At the foot of a stacker's moving mast, each upright carries a guide roller 40 mm outboard of its web. With the mast fully raised the rollers push with 18 kN each and twist the uprights in opposite senses about their own length. We need a piece that joins the uprights there and holds them against that twist.

From the mast's middle, the uprights' foot and their front faces: the faces lie from 235 to 290 off the middle, and the rollers are 35 up. When the mast is down, a fixed valve pokes forward through this plane, up to 26 off the middle and 43 high, and a fixed cable, 5 thick, runs through it 50 off the middle and 27 up. As the mast rises, fixed parts pass 28 ahead of the faces, 282 off the middle at each side, and stop anything taller than 129. 200 a year, indoors.

Each roller twists its upright with 18 kN × 40 mm = 720 N m, and because the two are opposed, the tie bends evenly across its thickness. Thickness is therefore what counts, and 25 of the 28 mm available goes into it. At 15 mm the tie would keep only (15 / 25)³, a fifth, of its stiffness.

The valve and the cable have to pass, so the plate arches over them: the opening is 45 high, and the crown rises to 125 to leave 80 mm of depth in the middle. There the stress is 720,000 / (80 × 25² / 6) = 86 MPa. The ends are 90 high, reach down to the foot so that they span the rollers' height, and lap the uprights' faces by 37 for the welds. They stop 272 off the middle, 10 short of the fixed mast. It is one flat cut in S355.

The part in FreeCAD (millimetres):

```python
"""Foot tie. It joins the inner uprights at their low rollers, and takes the twist that these put on them.

x is 0 in the mast's middle, y is up with the uprights' foot at 100, and the face at z = 25 lies on the uprights.
"""

import FreeCAD as App
import Part
from FreeCAD import Vector


def both(points, axis=1):
    """The points, and their mirror images in reverse order; axis is the coordinate that changes sign."""
    return [*points, *(tuple(-c if k == axis else c for k, c in enumerate(p)) for p in reversed(points))]


MAST_Z = 100
FOOT_TIE, FOOT_TIE_T = both([(55, 145, 20), (95, MAST_Z), (272, MAST_Z), (272, 190), (200, 190, 60), (110, 225, 60)], 0), 25  # arched over the burst valve


def slab(points, start, end):
    """Extrudes an outline with corners (u, v) or (u, v, radius) between two depths."""
    corners = [Vector(p[0], p[1], start) for p in points]
    solid = Part.Face(Part.makePolygon(corners + corners[:1])).extrude(Vector(0, 0, end - start))
    for radius in sorted({p[2] for p in points if len(p) > 2}):
        middles = [Vector(p[0], p[1], (start + end) / 2) for p in points if len(p) > 2 and p[2] == radius]
        edges = [e for e in solid.Edges if any(e.CenterOfMass.distanceToPoint(m) < 1e-3 for m in middles)]
        solid = solid.makeFillet(radius, edges)
    return solid


result = slab(FOOT_TIE, 0, FOOT_TIE_T)
Part.show(result)
```
